- Holds the three planets of a small gear stage and passes their torque to a shaft below.
- Datum: the underside of the planets' thrust washers; sizes run downward.
- Planets: on hardened 5 mm dowel pins, 14 mm long, equally spaced at 16.8 mm radius. The pins must stand 9 mm above the datum.
- Output shaft: 10 mm round with an 8.1 mm square milled on it, ending at 2.8 mm.
- Input shaft above: its end reaches down to 1.8 mm, with a 12 mm clip reaching 0.5 mm. It turns four times as fast and must not touch.
- Case: a round room 51 mm wide with its floor at 5.5 mm; a 17 mm hole in the floor leads to a ball bearing at 12.8 mm.
- 6 N m in a jam, 3,000 rpm, greased.
- 50,000 a year.

The room is shallow, but the square needs length. So the carrier is a disc of 46 mm, 5 mm thick, with a 16 mm hub that reaches down through the floor's hole to 12.3 mm, half a millimetre above the bearing.

That gives the shaft's square 9.5 mm of grip. Its flats are 5.9 mm wide, and 6 N m presses their edges with 6,000 / (4/3 × 2.93² × 9.5) = 55 MPa, fine for sintered steel. The bore is 0.1 mm larger than the shaft, so the carrier can float and settle between the planets.

A recess in the top, 14 mm wide and 2.3 mm deep, clears the input shaft's end and its clip.

The pins are pressed into 4.98 mm holes through the full 5 mm; each carries 6 / (3 × 0.0168) = 119 N. Disc, hub, recess and square bore all lie along one axis, so the part is pressed and sintered in one piece. Only the pins' holes are reamed afterwards, in one jig.

The part in CadQuery (millimetres):

```python
"""Carrier."""

import cadquery as cq

GAP = 0.2
MID = (10, 22, 6)
MID_SQUARE = 8.1
PLAY = 0.1
LOWER = dict(seat=3, bearing=16)
MODULE = 0.8
SUN_TEETH = 21
RING_TEETH = 63
PLANET_TEETH = (RING_TEETH - SUN_TEETH) // 2
ORBIT = MODULE * (SUN_TEETH + PLANET_TEETH) / 2
PIN_SEAT = 4.98
CARRIER_D = 46
CARRIER_T = 5
CARRIER_Z = -LOWER["seat"] - GAP

CARRIER_HUB = (16, LOWER["bearing"] - 0.5 + CARRIER_Z)  # its diameter, and how far it reaches down


def square_bore(length):
    flats = MID_SQUARE + PLAY
    return (
        cq.Workplane("XY")
        .circle((MID[0] + PLAY) / 2)
        .extrude(-length)
        .intersect(cq.Workplane("XY").rect(flats, flats).extrude(-length))
    )


CARRIER_RECESS = (14, 2.3)

hub = cq.Workplane("XY").circle(CARRIER_HUB[0] / 2).extrude(-CARRIER_HUB[1])
recess = cq.Workplane("XY").circle(CARRIER_RECESS[0] / 2).extrude(-CARRIER_RECESS[1])

carrier = (
    cq.Workplane("XY")
    .circle(CARRIER_D / 2)
    .extrude(-CARRIER_T)
    .union(hub)
    .cut(recess)
    .cut(square_bore(CARRIER_HUB[1]))
    .polarArray(ORBIT, 0, 360, 3)
    .hole(PIN_SEAT)
)

result = carrier
```
